Design the side plate of a wheel carrier in a tube clamp. Two side plates and two end plates form a narrow frame, and two wheels turn between the sides. The datum is midway between the axles, on their common line; "out" is away from the tube.

- Wheels: 100 mm across, on M8 bolts 125 mm apart. Each bears up to 400 N, shared by two side plates.
- The side plates stand 40 mm apart inside.
- End plates: 6 mm steel, outer faces 242 mm apart, each with a tab 14 mm high and 5 mm long, centred 8 mm in from the axle line. A pin in each holds the carrier against the wheels' push, at points 266 mm apart.
- Both axles must be parallel, or the tube will creep round as it is fed.
- The carrier moves out until the axle line is 91.3 mm from the drum's axis. Everything must then stay within a radius of 146.5 mm.
- The carrier turns with the drum, so weight counts.

Parallel axles matter most. The plate is laser cut from 6 mm S235 and welded into its frame first, and the 8.1 mm axle holes are drilled in line through both sides afterwards. Welding then can't pull them out of line.

It is 242 mm long, flush with the end plates. Notches 14.2 mm high and 6 mm deep at both ends take their tabs and locate them.

Its height runs from 21 mm inside the axle line to 52 mm outside. Fully out, its outer corner is at sqrt(143.3² + 26²) = 145.6 mm, so 0.9 mm remains.

Three triangular windows take about 0.2 kg from a 0.8 kg plate and leave it as a small truss. At mid-length 200 N a wheel, 70.5 mm from the pin's load, bends it with 14.1 N m. Between strips 61 mm apart that is 230 N, or about 3 MPa in the 11 mm outer strip. At least 10 mm of steel stays round each axle hole.

CAD program (build123d, mm):

```python
"""Carrier plate."""

from build123d import *

PLATE = 6
TAB_PLAY = 0.2
SMALL_TAB = 14
CAGE_X = 122
WHEEL_X = 62.5
CARRIER_X = CAGE_X - 1
CARRIER_IN = -21
CARRIER_OUT = 52
END_TAB_V = -8
MIDDLE_WINDOW = [(-55, -8), (55, -8), (0, 42)]
END_WINDOW = [(113, 2), (113, 38), (58, 38)]
AXLE_HOLE = 8.1


def through(points, diameter):
    with Locations(*points):
        Hole(diameter / 2)


bore = AXLE_HOLE

with BuildPart() as part:
    with BuildSketch():
        with Locations((0, CARRIER_IN)):
            Rectangle(2 * CARRIER_X, CARRIER_OUT - CARRIER_IN, align=(Align.CENTER, Align.MIN))
        with Locations((-CARRIER_X, END_TAB_V), (CARRIER_X, END_TAB_V)):
            Rectangle(2 * PLATE, SMALL_TAB + TAB_PLAY, mode=Mode.SUBTRACT)
    extrude(amount=PLATE)
    with BuildSketch() as windows:
        Polygon(*END_WINDOW, align=None)
        mirror(about=Plane.YZ)
        Polygon(*MIDDLE_WINDOW, align=None)
        fillet(windows.vertices(), 4)
    extrude(amount=PLATE, dir=(0, 0, 1), mode=Mode.SUBTRACT)
    through([(-WHEEL_X, 0), (WHEEL_X, 0)], bore)

result = part.part
```
